A motion platform stands on a flat hexagonal steel frame, 30 mm high. We need the member that ties the frame's hub to the middle of one side.

Measured from the frame's centre:
- The hub offers an upright flat at 80 mm, 42.9 mm wide and 30 mm high.
- The rim bar's upright inner face is at 349.7 mm, also 30 mm high.
- Top and bottom must finish level with both.
- At 180 mm, two of the six carry a control box from above, each on a blind M6 rivet nut with a 9 mm shank, 15 mm long.

Diagonal steel bars join its flanks near the outer end. The worst load is 140 N m of bending in the upright plane, when a leg runs onto its stop. The frame is painted and used in a dry room. We build 30 platforms a year, so 180 of these.

The gap between hub and rim is 269.7 mm, and both neighbours are steel, so this is a piece of S235 box tube, sawn square and welded at both ends. A section 40 wide and 30 high fits the hub's flat with about 1.5 mm to spare on each side for the weld, and finishes level.

The wall is 4 mm. The weakest place is the rivet nut's hole, where 140 N m gives about 42 MPa, far below the 235 MPa yield. The tube is 22 mm high inside, so the 15 mm rivet nut has room.

The 9 mm hole goes through the top wall only, 100 mm from the hub end. All six get it, though only two carry the box. That keeps one part number, and the hole vents the tube while its ends are welded shut.

The model, in CadQuery:

```python
"""Spoke."""

import math
import cadquery as cq

FRAME_R = 450
TUBE_W, TUBE_H, TUBE_R = 40, 30, 4
TUBE_WALL = 4
HUB_A = 80
FRAME_A = FRAME_R * math.cos(math.radians(30))
SPOKE_END = FRAME_A - TUBE_W
SPOKE_LEN = SPOKE_END - HUB_A
BOX_BOLT_R = 180
RIVET_NUT_D = 9


def tube(length):
    """Frame tube along X, centred."""
    bore = cq.Workplane("XY").box(length + TUBE_W, TUBE_W - 2 * TUBE_WALL, TUBE_H - 2 * TUBE_WALL)
    return (
        cq.Workplane("XY")
        .box(length, TUBE_W, TUBE_H)
        .edges("|X")
        .fillet(TUBE_R)
        .cut(bore)
    )


SPOKE_BOLT = BOX_BOLT_R - HUB_A - SPOKE_LEN / 2


def make_spoke():
    rivet_nut = (
        cq.Workplane("XY")
        .center(SPOKE_BOLT, 0)
        .circle(RIVET_NUT_D / 2)
        .extrude(TUBE_H)
    )
    return tube(SPOKE_LEN).cut(rivet_nut)


result = make_spoke()
```
